- Job: closes the back of a door handle's lock, so that water passing the cylinder stays out of the cabinet (IP65).
- Datum: lock axis on the door's front face, z outward; mm. Door's back at z −2.
- Inside: a tongue sweeping R9.4, its screw head ending at z −20.2. Above the axis stands a fixed ledge 11.6 wide, out to R12.4.
- Handle body: 24.5 wide at the door's front face, drafted 1°, corners R6 like the foam's, back face z −4.5, lower end 13 below the axis; it continues upward.
- Foam seal, supplied: 24.6×29.2×3, centred 1.5 above the axis, sides 2.2 wide, ends 3; squeeze it by a third.
- Clamp plate: presses forward at z −9, is 28 wide inside with R1 in its bends, and is pierced to suit this part.
- Screw boss: 9 across, 21.5 above the axis.
- A cam sweeps R40 about a shaft 60 above, behind z −20.
- 50,000 a year.

The part carries only the foam's pressure and must keep water in, so it is injection moulded in PA6-GF30 as one closed cup.

A flange from z −6.5 to −9 sits between foam and clamp plate. It leaves the 3 mm foam a gap of 2 mm, the squeeze asked for. A lip 1.2 mm thick locates foam and cover round the handle's body, with 0.26 mm a side where they overlap, draft included. It stops short at the top, where the body runs on.

The box is 24.6 mm wide with 1.5 mm walls. An arch of R14.5 takes it over the ledge, 0.6 mm clear inside, and still leaves the cam 45.5 mm from its shaft. The inner floor at z −21 clears the screw head by 0.8 mm.

The side walls are thicker, reaching in to 10.2 mm from the axis, so that the narrow side strips of foam are backed almost to their inner edge.

The model, in CadQuery:

```python
"""Cover."""

import math

import cadquery as cq

DRAFT = 1  # degrees, on cast and moulded walls
CORE_DRAFT = 2
FINE_DRAFT = 0.6
PLAY = 0.1
BODY_R = 12.3
BODY_Z = -4.5
BODY_CORNER = 6
BRACKET_T = 2
BRACKET_Z = -11
WEB_Z = BRACKET_Z + BRACKET_T
COVER_Z, COVER_UP, COVER_DOWN, COVER_R, COVER_ARCH, COVER_WALL = -22.5, 11.6, 11.3, 7.5, 14.5, 1.5
SEAL_W = 2 * BODY_R
SEAL_L = 29.2
SEAL_Y = 1.5
SEAL_SIDE = 2.2
FLANGE_Z, LIP_T, LIP_Z = BODY_Z - 2, 1.2, -3.2

rim = PLAY + LIP_T


def level(z, y=0):
    """The workplane parallel to the door at height z, with its origin y above the axis."""
    return cq.Workplane("XY", origin=(0, y, z))


def drafted(outline, z, end_z, taper, grow=0):
    """A solid from the outline at z to end_z, narrowing by the taper."""
    inset = abs(end_z - z) * math.tan(math.radians(taper))
    wires = [outline(z, grow).val(), outline(end_z, grow - inset).val()]
    return cq.Workplane(obj=cq.Solid.makeLoft(wires, True))


def flange_outline(z, grow=0):
    return (
        level(z, SEAL_Y - rim / 2)
        .rect(SEAL_W - 2 * BODY_CORNER, SEAL_L - rim - 2 * BODY_CORNER)
        .offset2D(BODY_CORNER + rim + grow)
    )


def lip_outline(z, grow=0):
    """A band round the seal, open at the top."""
    x, y = BODY_R - BODY_CORNER, BODY_CORNER - SEAL_L / 2  # centre of the corners
    outer = BODY_CORNER + rim + grow
    inner = BODY_CORNER + PLAY - grow
    end = SEAL_L / 2 - BODY_CORNER - rim + grow
    return (
        level(z, SEAL_Y)
        .moveTo(-x - outer, end)
        .lineTo(-x - outer, y)
        .tangentArcPoint((-x, y - outer), relative=False)
        .lineTo(x, y - outer)
        .tangentArcPoint((x + outer, y), relative=False)
        .lineTo(x + outer, end)
        .lineTo(x + inner, end)
        .lineTo(x + inner, y)
        .tangentArcPoint((x, y - inner), relative=False)
        .lineTo(-x, y - inner)
        .tangentArcPoint((-x - inner, y), relative=False)
        .lineTo(-x - inner, end)
        .close()
    )


def cover_outline(z, grow=0):
    """A box with an arch that clears the ledge."""
    r = 2  # corners beside the arch
    side, up, down = BODY_R + grow, COVER_UP + grow, COVER_DOWN + grow
    flat = BODY_R - COVER_R
    foot_x = math.sqrt((COVER_ARCH + r) ** 2 - (COVER_UP + r) ** 2)
    arch = COVER_ARCH + grow
    arch_x = foot_x * arch / (COVER_ARCH + r)
    arch_y = (COVER_UP + r) * arch / (COVER_ARCH + r)
    return (
        level(z)
        .moveTo(-flat, -down)
        .lineTo(flat, -down)
        .tangentArcPoint((side, COVER_R - COVER_DOWN), relative=False)
        .lineTo(side, COVER_UP - r)
        .tangentArcPoint((BODY_R - r, up), relative=False)
        .lineTo(foot_x, up)
        .tangentArcPoint((arch_x, arch_y), relative=False)
        .threePointArc((0, arch), (-arch_x, arch_y))
        .tangentArcPoint((-foot_x, up), relative=False)
        .lineTo(r - BODY_R, up)
        .tangentArcPoint((-side, COVER_UP - r), relative=False)
        .lineTo(-side, COVER_R - COVER_DOWN)
        .tangentArcPoint((-flat, -down), relative=False)
        .close()
    )


def seal_opening(z, grow=0):
    return level(z).rect(
        SEAL_W - 2 * SEAL_SIDE + 2 * PLAY + 2 * grow, 2 * SEAL_L + 2 * grow
    )


# flange, held by the clamp plate
flange = drafted(flange_outline, FLANGE_Z, WEB_Z, CORE_DRAFT).faces("<Z").edges().fillet(0.6)

# lip that holds the seal and fits round the handle's body
lip = drafted(lip_outline, FLANGE_Z, LIP_Z, DRAFT)

box = drafted(cover_outline, WEB_Z, COVER_Z, FINE_DRAFT).faces("<Z").edges().fillet(1)

# the side walls reach in under the seal's sides, to 0.1 short of their inner edge
floor_z = COVER_Z + COVER_WALL
cavity = (
    drafted(cover_outline, FLANGE_Z, floor_z, FINE_DRAFT, grow=-COVER_WALL)
    .intersect(drafted(seal_opening, FLANGE_Z, floor_z, FINE_DRAFT))
    .faces("<Z")
    .edges()
    .fillet(0.3)
)

result = flange.union(lip).union(box).cut(cavity)
```
